A small closure keeps dirty water and hair from the outer side of a mop roller's bearing. It also marks, by its colour, the end where staff take the roller out.

It goes into a round plastic seat of 22 mm, 4.5 deep, whose small crush ribs stand in by 0.24 on the diameter. At the seat's floor, the datum, is a hole of 10.6; the bearing and its 6 mm shaft end 1.5 below the datum and must not be touched. Outward from the datum, 15 mm are free. There is no load beyond a knock from a hand, but the part must stay put when hosed. One per machine, 4,000 machines a year.

ABS takes a bright colour right through and is stiff enough for a press fit, so the mark can't wear off. The part is a moulded cup, open toward the bearing, with an end plate 2 thick and a wall of about 2. The hollow is 4 deep, which keeps the walls even and stays well clear of the shaft.

Its outside is 22.0 across, and the seat's ribs grip it with their full 0.24. Only the band from 1.5 to 4.5 has that size. Below it the wall tapers to 21.2, so the cap starts straight before it bites.

It stands 2.5 out of the seat. The outer edge is a raised rim, 1 higher than the plate, so a knock lands on the rim. The mould parts in the middle of the gripping band, and the tapers on both sides lead away from it.

The part in FreeCAD (millimetres):

```python
"""Holder cap."""

import FreeCAD as App
import Part
from FreeCAD import Vector


def spun(profile):
    """A profile of (radius, z) revolved about z."""
    points = [Vector(r, 0, z) for r, z in profile]
    face = Part.Face(Part.makePolygon(points + points[:1]))
    return face.revolve(Vector(0, 0, 0), Vector(0, 0, 1), 360)


cap = spun([(0, 6), (8, 6), (9.4, 7), (10.6, 7), (11, 4.5), (11, 1.5), (10.6, 0), (9, 0), (8.8, 4), (0, 4)])

result = cap
Part.show(result)
```
